Foot of a bench-mounted robot arm; 1,000 a year. Datum: foot face and vertical axis.

- Bench: four M8 studs on a 140 mm circle at 45° + 90°k; two 6 mm pins on it at 90° and 270°.
- Above: the arm's flange, with a 108.9 mm spigot, sits 46.5 mm up. Fourteen M4 screws enter 7.2 mm, on a 98 mm circle every 22.5° except 0° and 180°. A radial M2.5 screw at 0°, 2.3 mm above the seat, fixes its angle.
- Cable at 180°: M23 socket with a 28 mm square flange, four M3 screws on a 22.6 mm square and a 19.6 mm body. Its plug is 28 mm across and must clear the bench. Wires turn up along the axis; an earth wire needs a bare M4 seat. The arm is earthed through the seat under its flange, which must stay free of paint too.
- A lid, 110 x 2 mm, closes the underside without touching the bench. Four M2.5 screws on a 100 mm circle at 45° + 90°k hold it, and enter 6 mm.
- Tilting moment 207 N m at peak; knocks and splashes.

I gravity die cast the base in A356. At 1,000 a year a simple permanent mould pays, and this process suits the thick walls. The neck is 114 mm across over an 86 mm bore, so the wall that holds the M4 threads is 14 mm thick. Walls have 2° of draft.

The foot is 172 mm across and 18 mm thick. That leaves 11 mm outside each bolt hole. At 207 N m the most loaded stud pulls 4 × 207 / (4 × 0.14) = 1.5 kN.

The socket's axis is 26 mm up, so the plug clears the bench by 12 mm. The socket's square flange reaches 6 mm below the top of the foot, so the socket face, 84 mm from the axis, is milled flat down to the bench.

The port on top has a 5 mm deep recess for the spigot, with a notch for the locating screw. Underneath, a 2.5 mm recess keeps the lid off the bench, and a pocket holds the earth screw.

CAD program (build123d, mm):

```python
"""Base."""

import math
from types import SimpleNamespace
from build123d import *

SHOULDER_HEIGHT = 122
SHOULDER_OFFSET = 140.5
WRIST_OFFSET = 102.5
MODULE = dict(
    size=("Large", "Small"),
    span=(SHOULDER_OFFSET, WRIST_OFFSET),
    # housing
    barrel_d=(118, 78), nose_d=(116, 76), nose_z=(-63, -45), crease_z=(-61.5, -42.5),
    rim_z=(51, 34), bead=(0.4, 0.8), port_d=(114, 75), port_x=(70, 49),
    bore_d=(112.4, 73.2), ledge=(4.5, 4),
    hub_rib_r=(18, 12), ring_rib_r=(40, 25), window_w=(12, 9),
    # bayonet coupling
    spigot_d=(109, 71), recess=(5, 4), key_plate=(6, 5), lip_d=(111.4, 73), neck_d=(82, 50), groove=(4.5, 4),
    stud=(4, 3), stud_length=(14, 10), stud_r=(49, 31), stations=(16, 12), keyhole_d=(8.6, 6.8), twist=(8, 10),
    stud_depth=(8.5, 6.5), washer_d=(8, 6), washer_t=(0.8, 0.5),
    # cap
    cap_z=(83, 62), cap_wall=(2.8, 2.2), cap_draft=(2, 2.5), cap_edge=(5, 2.5), cap_bevel=(0, 4),
    standoff_r=(47, 30.5), standoff_at=((45, 135, 225, 315), (60, 180, 300)), standoff=(35, 28),
    # output flange and wire tube
    back_d=(104, 69), back_z=(-60.5, -45.5), flange_screw=(6, 3), flange_screw_length=(20, 16), flange_screw_r=(32, 20),
    flange_seat=(7, 4.5), hub_d=(36, 25), hub_screw=(2.5, 2), hub_screw_r=(14.5, 9.5),
    pilot_d=(40, 26), hub_boss_d=(22, 13), tube_d=(15, 8), tube_bore=(11.7, 6.5), tube_stock=(5 / 8 * IN, 8.5), tube_end_d=(14, 7.5),
    tail=("6702", "MR128"), tail_d=(21, 12), tail_w=(4, 3.5), tail_race=(1, 0.7),
    # strain wave gear with its crossed roller bearing
    gear=(25, 14), ratio=(120, 100), rated=(133, 13.5), peak=(207, 34), speed=(150, 180),
    gear_d=(110, 70), output_z=(-57.5, -42), spline_z=(-34, -27.5), case_z=(-20, -19.5),
    roller_r=(42, 25), roller=(4, 2.5), roller_z=(-41.5, -32.5), web=(12, 7), cup_d=(63, 36), cam_z=(-32, -26.5),
    gear_screw=(4, 3), gear_screw_length=(30, 20), gear_screws=(12, 8), gear_screw_r=(51, 32), register_d=(90, 56), register_bore=(80, 48),
    # motor: its back EMF at 3000 rpm leaves a third of the 48 V for winding, bridge and cable
    motor_nm=(1.5, 0.2), motor_amps=(12, 1.7), motor_emf=(32, 30),
    case_d=(93, 57), case_flange=(4, 3), stator_d=(76, 44), stator_z=(-2, -6), stack=(20, 12), coil=(5, 3.5), rotor_d=(46, 26),
    bearing=("6805", "6802"), journal_d=(25, 15), bearing_d=(37, 24), bearing_w=(7, 5), race=(1.9, 1.45),
    seal_d=(33, 21), seal_w=(4, 3), v_ring=(3, 2), v_ring_size=(14, 8), rotor_bore=(28, 17), lead_slot=(10, 8), lead_hole=(6.5, 4.2),
    plate_z=(35, 20), deck_z=(42, 26), plate_d=(105, 68), plate_screw=(4, 3), plate_screw_r=(42.25, 25.25), plate_screw_at=(20, 45),
    # pin brake: a disc spring squeezes the spoked ring between two linings. At a friction of 0.3 to 0.4 it slips at 148 to 197 N m
    # and 22 to 30 N m on the joint: above the rated torque, and below the gear's peak
    shoulder_d=(30, 20), collar_d=(38, 26), star_z=(27.5, 13.5), star=(2, 1.5), spoke_r=(32.5, 20), spoke_w=(7, 3.5), spoke_fillet=(8, 2), clamp=(1.5, 1), clamp_d=(48, 32),
    disc_d=(46.5, 31.7), disc_bore=(30.5, 20.4), disc_t=(0.6, 0.3), disc_free=(1.4, 0.9), disc_cone=(0.2, 0.15), disc_n=(120, 32),
    clip_groove_d=(28.6, 19), clip_t=(1.5, 1.2), clip_w=(3.5, 2.6),  # DIN 471
    pin_d=(5, 3), pin_r=(30, 18.5), stroke=(3, 2.5), solenoid_d=(16, 11), solenoid_w=(6, 4), nose_thread=(8, 6), nose_length=(10, 9),
    pin_out_n=(0.4, 0.2), pin_in_n=(0.7, 0.3),  # the return spring's force with the pin dropped and pulled in
    # encoders and board
    encoder_d=(40, 24), board_d=(106, 66), notch_w=(30, 20), spacer=(18, 16),
    lead_notches_at=((155, 205, 333), (145, 215, 325)), bus_amps=(16, 5),
    # sockets on the board, as (radius, angle): bus wires from the port and from the tube, motor
    port_power=((33, 0), (16, 0)), port_can=((42.5, 20), (27, 24)), tube_power=((34, 245), (24, 245)), tube_can=((16, 330), (13, 322)),
    motor_socket_r=(49.5, 30), notch_r=(56.5, 34.5),
)
LARGE, SMALL = (SimpleNamespace(**{name: pair[k] for name, pair in MODULE.items()}) for k in (0, 1))
RIM_SLANT = 13
EDGE = 0.4
PILOT = 2
LIP = 0.8
LOCATOR_NOTCH = 2.6
LOCATOR_FLAT = 0.3
HUB_FLOOR = 3.5
LINING = 0.8
SHAFT_FLAT = 1
ENCODER_HUB = 3
ENCODER_TRACK = 2.5
ENCODER_GAP = 0.5
ENCODER_H = ENCODER_HUB + ENCODER_TRACK
READER_L = 10
READER_GAP = 0.5
for m in (LARGE, SMALL):
    m.floor_x = m.port_x - m.recess
    m.face_z = m.floor_x - m.span
    m.low_rim_z = m.rim_z - m.barrel_d / 2 * math.tan(math.radians(RIM_SLANT))
    m.ledge_z = m.case_z + m.case_flange
    m.bearing_z = m.case_z + m.seal_w + 1
    m.rear_bearing_z = m.plate_z - PILOT
    m.collar_z = m.star_z + m.star + LINING
    m.clamp_z = m.star_z - LINING - m.clamp
    m.disc_z = m.clamp_z - m.disc_t - m.disc_cone
    m.flat_x = m.shoulder_d / 2 - SHAFT_FLAT
    m.end_d = m.journal_d - 1
    m.shaft_z = (m.cam_z - 2, m.deck_z + ENCODER_GAP + ENCODER_H)
    m.tube_z = (m.face_z + HUB_FLOOR, m.shaft_z[1] + ENCODER_GAP + ENCODER_H)
    m.reader_r = m.encoder_d / 2 + READER_GAP + READER_L / 2
    m.board_z = m.deck_z + m.spacer
    m.spacer_r = m.pin_r + 0.5
    m.band_w = m.groove + 2 * LIP
    m.cover_z = m.face_z + m.key_plate + m.groove + LIP
    m.studs_at = [360 / m.stations * k for k in range(m.stations) if k % (m.stations // 2)]
    m.gear_screws_at = [360 / m.gear_screws * (k + 0.5) for k in range(m.gear_screws)]
    m.plate_screws_at = [m.plate_screw_at + 90 * k for k in range(4)]
BASE_D, BASE_FLANGE, BASE_BORE, BASE_DRAFT = 172, 18, 86, 2
BASE_FLOOR = SHOULDER_HEIGHT + LARGE.face_z
BASE_BOLT_R, BASE_BOLTS_AT, BASE_SINK_D, BASE_SINK = 70, (45, 135, 225, 315), 17, 1
BASE_PINS_AT, BASE_PIN = (90, 270), 6
BOSS_X, BOSS_W, BOSS_H = -84, 36, 43
SOCKET_Z = 26
SOCKET_HOLE = 20
SOCKET_SCREWS = 22.6
LID_D = 110
LID_RECESS = 2.5
LID_SCREW_R = 50
LID_SCREWS_AT = (45, 135, 225, 315)
EARTH_R = 48.5
EARTH_AT = 90
EARTH_Z = 9
EARTH_POCKET = 12
CAST_STOCK = 1.5
PITCH = {2: 0.4, 2.5: 0.45, 3: 0.5, 4: 0.7, 6: 1, 8: 1.25}
CLEAR = {2: 2.4, 2.5: 2.9, 3: 3.4, 4: 4.5, 6: 6.6, 8: 9}
UP = (Align.CENTER, Align.CENTER, Align.MIN)
DOWN = (Align.CENTER, Align.CENTER, Align.MAX)


def tan(angle):
    return math.tan(math.radians(angle))


def circle_of(r, angles, z=0):
    """Places on a circle, each with its x pointing outward."""
    return [Rot(0, 0, angle) * Pos(r, 0, z) for angle in angles]


def radial(r, angle, z):
    """A place on a cylinder, with its z pointing outward."""
    return Rot(0, 0, angle) * Pos(r, 0, z) * Rot(0, 90, 0)


def outline(points):
    """The corners of a profile; a third number chamfers that corner."""
    corners = []
    for k, (r, z, *edge) in enumerate(points):
        for other in (points[k - 1], points[(k + 1) % len(points)]) if edge else ():
            share = edge[0] / math.dist((r, z), other[:2])
            corners.append((r + (other[0] - r) * share, z + (other[1] - z) * share))
        if not edge:
            corners.append((r, z))
    return corners


def section(points, plane=Plane.XZ):
    """The half section (r, z) of a round piece."""
    return plane * Face(Wire.make_polygon(outline(points)))


def spun(points):
    return Solid.revolve(section(points), 360, Axis.Z)


def drill_depth(d, depth):
    return depth + 2 * PITCH[d]


def tapped(d, depth):
    """A blind tapped hole going down from z = 0."""
    core, floor = (d - PITCH[d]) / 2, drill_depth(d, depth)
    return spun([(0, 0), (0, -floor - core * tan(20)), (core, -floor), (core, -depth), (d / 2, -depth), (d / 2, 0)])


def port_cuts(m):
    """The female half of a coupling: recess, tapped holes and the notch and flat for the locating screw."""
    r, over = m.spigot_d / 2, m.port_d / 2 + 1
    recess = spun([(0, 0), (r, 0), (r, m.recess, EDGE), (over, m.recess), (over, m.recess + 3), (0, m.recess + 3)])
    notch = Solid.make_box(4, LOCATOR_NOTCH, m.recess + 1, Plane((r - 1, -LOCATOR_NOTCH / 2, 0.3)))
    flat = Solid.make_box(3, 20, m.recess + 2, Plane((m.port_d / 2 - LOCATOR_FLAT, -10, -1)))
    return [recess, notch, flat, *[place * tapped(m.stud, m.stud_depth) for place in circle_of(m.stud_r, m.studs_at)]]


def base_casting():
    """The base as it leaves the die, with stock on its foot, its port and the socket's face."""
    top, slope, neck = BASE_FLOOR + LARGE.recess + CAST_STOCK, tan(BASE_DRAFT), LARGE.port_d / 2
    with BuildPart() as casting:
        with BuildSketch(Plane.XZ) as half:
            Polygon((BASE_BORE / 2 + top * slope, -CAST_STOCK), (BASE_D / 2, -CAST_STOCK), (BASE_D / 2 - BASE_FLANGE * slope, BASE_FLANGE),
                    (neck + (top - BASE_FLANGE) * slope, BASE_FLANGE), (neck, top), (BASE_BORE / 2, top), align=None)
            fillet(half.vertices().group_by(Axis.Y)[1], 3)
        revolve(axis=Axis.Z)
        with BuildPart() as boss:
            with BuildSketch(Plane.XY.offset(-CAST_STOCK)):
                with Locations((BOSS_X - 2 * CAST_STOCK, 0)):
                    Rectangle(BOSS_W + 1, BOSS_W + 3, align=(Align.MIN, Align.CENTER))
            extrude(amount=BOSS_H + CAST_STOCK, taper=BASE_DRAFT)
            fillet(boss.edges().group_by(Axis.Z)[-1].filter_by(Axis.X), 3)
        fillet(casting.edges(Select.NEW), 2)
    return casting.part


SOCKET = radial(-BOSS_X, 180, SOCKET_Z)
SOCKET_SCREW_PLACES = [SOCKET * Pos(u * SOCKET_SCREWS / 2, v * SOCKET_SCREWS / 2, 0) for u in (1, -1) for v in (1, -1)]
EARTH = circle_of(EARTH_R, [EARTH_AT], EARTH_Z)[0] * Rot(180, 0, 0)


def base_faced():
    """The casting with its foot and the socket's face milled."""
    casting = base_casting()
    with BuildPart() as faced:
        add(casting)
        split(bisect_by=Plane.XY, keep=Keep.TOP)
        split(bisect_by=Plane(SOCKET), keep=Keep.BOTTOM)
    return faced.part


def foot_and_socket_face(base):
    return [base.faces().sort_by(axis)[0] for axis in (Axis.Z, Axis.X)]


LARGE.lead = SimpleNamespace(motor=84, encoder=58, brake=50, tube=(34, 32), port=(26, 45), twist=142, bush=55, tie=35)
SMALL.lead = SimpleNamespace(motor=80, encoder=42, brake=40, tube=(22, 28), port=(22, 38), twist=105, bush=36, tie=31)

faced = base_faced()
with BuildPart() as base:
    add(faced)
    chamfer([edge for face in foot_and_socket_face(base.part) for edge in face.outer_wire().edges()], EDGE)
    with Locations((0, 0, BASE_FLOOR)):
        add(port_cuts(LARGE), mode=Mode.SUBTRACT)
    with Locations(*circle_of(BASE_BOLT_R, BASE_BOLTS_AT, BASE_FLANGE)):
        CounterBoreHole(CLEAR[8] / 2, BASE_SINK_D / 2, BASE_SINK)
    with Locations(*circle_of(BASE_BOLT_R, BASE_PINS_AT)):
        Hole(BASE_PIN / 2)
    with Locations(SOCKET):
        Cylinder(SOCKET_HOLE / 2, BASE_BORE / 2 + 5, align=DOWN, mode=Mode.SUBTRACT)
    with Locations(*SOCKET_SCREW_PLACES):
        add(tapped(3, 7), mode=Mode.SUBTRACT)
    Cylinder(LID_D / 2 + 0.3, LID_RECESS, align=UP, mode=Mode.SUBTRACT)
    with Locations(*[place * Rot(180, 0, 0) for place in circle_of(LID_SCREW_R, LID_SCREWS_AT, LID_RECESS)]):
        add(tapped(2.5, 7), mode=Mode.SUBTRACT)
    # a bare seat for the earth lug
    with BuildSketch(Plane(EARTH * Pos(-EARTH_POCKET / 2, 0, 0))):
        SlotCenterToCenter(EARTH_POCKET, EARTH_POCKET)
    extrude(amount=EARTH_Z, mode=Mode.SUBTRACT)
    with Locations(EARTH):
        add(tapped(4, 9), mode=Mode.SUBTRACT)

result = base.part
```
